The squeegee of a cleaning robot holds its rear rubber blade between an inner core and an outer wall. This is the middle stretch of that wall.

- All parts follow arcs about one vertical axis. The core's outer face has a radius of 570 mm, and the blade is 4 mm thick.
- The core stands from 15 to 50 mm above the floor; the beam's aluminium top plate lies on it at 50 mm.
- Separate end pieces begin 25.87° to each side of the middle.
- On its inner face the wall carries four aluminium pegs, 8 mm across, 34 mm above the floor, at 5.5° and 16° to each side. Screws in them squeeze the blade.
- The outer face is in full view and should stay plain.
- Drag on the blade: 100 N at the floor.
- Dirty water and detergent. Need: 1,500 a year.

Core and blade fix the inner radius at 570 + 4 = 574 mm. A strip rolled to that radius backs the blade evenly.

I choose 5052 aluminium: it resists the water bare, welds to the top plate, and takes the pegs as stud welds, which leave the outer face plain. The blank is laser-cut from 3.04 mm sheet, then rolled.

The strip reaches from 14 to 50 mm above the floor. It so covers the core's full height and leaves the blade a free lip of 14 mm. It ends at 25.8° on each side, about 0.5 mm short of the end pieces.

With 100 N at the floor, the upper edge bears 100 × 50 / 799 = 6 MPa over the strip's 519 mm. Stiffness between the pegs and a sound weld matter more than strength.

The model, in OpenSCAD:

```openscad
// Beam wall. The floor is z = 0; the arcs' vertical axis stands at x = 0, y = ARC_Y (231), not at the origin.

$fn = 720;

SHEET = 3.04;
BLADE_R = 574;
BLADE_Y = -343;
BLADE_H = 50;
ARC_Y = BLADE_Y + BLADE_R;
BEAM_SPAN = 500;
BEAM_Z0 = 14;

function half_angle(span, radius = BLADE_R) = asin(span / 2 / radius);

// The angles run from the middle of the squeegee toward +x.
module arc_band(inner, outer, start, end, thickness) {
    translate([0, ARC_Y, 0])
        rotate([0, 0, start - 90])
            rotate_extrude(angle = end - start)
                translate([inner, 0])
                    square([outer - inner, thickness]);
}

a = half_angle(BEAM_SPAN);

translate([0, 0, BEAM_Z0])
    arc_band(BLADE_R, BLADE_R + SHEET, -a, a, BLADE_H - BEAM_Z0);
```
